Drive tyre for a 3.2 kg robot that cleans floors, wet ones included, and has to pull itself over door sills.
- Hub: a plastic rim 55.1 mm across and 17 mm wide.
- Keys on the rim: six on each side of its middle plane, each 5 degrees wide, 1 mm high and 6 mm long from that plane. Their middles lie at 15 degrees on one side and at 5 degrees on the other, and repeat every 60 degrees.
- Rolling diameter: 66 mm, which the gearing and the body's height rely on.
- Room: 35 mm radius, and 9.5 mm to each side of the middle plane.
- Load: about 9 N on the floor, with up to 0.9 N m of drive torque.
- It must stay on the rim without glue, and grip in the wet.
- Yearly need: 80,000.

Grip and a hold on the rim without glue both point to a soft ring that is stretched on. Nitrile rubber resists grease and household cleaners, and it is pressed and cured in a mould parted between the two tread rows.

The bore is made at 53.6 mm, so on the 55.1 mm rim it is stretched by almost 3 %. The stretch alone shouldn't carry the drive, so the bore has a pocket for each of the twelve keys. Each pocket ends at the middle plane. The keys on one side therefore stop the tyre from creeping one way, and those on the other side the opposite way.

The tread has 18 blocks in each row, with 2 mm deep gaps that let water out and bite on a sill's edge. The rows are staggered by half a pitch, so a block is always near the floor and the wheel runs more evenly. A 0.8 mm chamfer eases the shoulders.

The outside is moulded smaller than the rolling diameter, because rubber keeps its volume and the tyre grows as it is stretched on. Moulded at 66 mm, it would reach √(66² + 55.1² − 53.6²) = 67.2 mm on the rim, 1.2 mm too much. The mould therefore makes it 64.8 mm across (`TYRE_D`), which the rim stretches to √(64.8² + 55.1² − 53.6²) = 66.0 mm.

The part in CadQuery (millimetres):

```python
"""Tyre. Two staggered rows of blocks."""

import math
import cadquery as cq

TYRE_D = 64.8  # as moulded; the rim stretches it to 66
TYRE_W = 17
RIM_D = 55
TREAD_BLOCKS = 18
TYRE_LUGS = 6
SIDES = (1, -1)


def polar(r, angle):
    return r * math.cos(math.radians(angle)), r * math.sin(math.radians(angle))


def sector(plane, r0, r1, a0, a1):
    middle = (a0 + a1) / 2
    return (
        plane.moveTo(*polar(r0, a0))
        .threePointArc(polar(r0, middle), polar(r0, a1))
        .lineTo(*polar(r1, a1))
        .threePointArc(polar(r1, middle), polar(r1, a0))
        .close()
    )


def tyre_lugs(side, r):
    """Keys between rim and tyre, under the tread blocks; the two rows lock it sideways too."""
    lugs = cq.Workplane("XY")
    for k in range(TYRE_LUGS):
        a = 360 * k / TYRE_LUGS + (side / 4 + 0.5) * 360 / TREAD_BLOCKS
        lugs = sector(lugs, r, RIM_D / 2 + 1.1, a - 2.5, a + 2.5)
    return lugs.extrude(side * TYRE_W / 2)


step, half = 360 / TREAD_BLOCKS, TYRE_W / 2
tyre = (
    cq.Workplane("XY", origin=(0, 0, -half))
    .circle(TYRE_D / 2)
    .circle(0.975 * RIM_D / 2)
    .extrude(TYRE_W)
    .edges(cq.selectors.RadiusNthSelector(-1))
    .chamfer(0.8)
)
for s in SIDES:
    grooves = cq.Workplane("XY", origin=(0, 0, s * 0.5))
    for k in range(TREAD_BLOCKS):
        a = (k + s / 4) * step
        grooves = sector(grooves, TYRE_D / 2 - 2, TYRE_D, a - 3.8, a + 3.8)
    tyre = tyre.cut(grooves.extrude(s * (half - 0.5)))
    tyre = tyre.cut(tyre_lugs(s, RIM_D / 2 - 3))

result = tyre
```
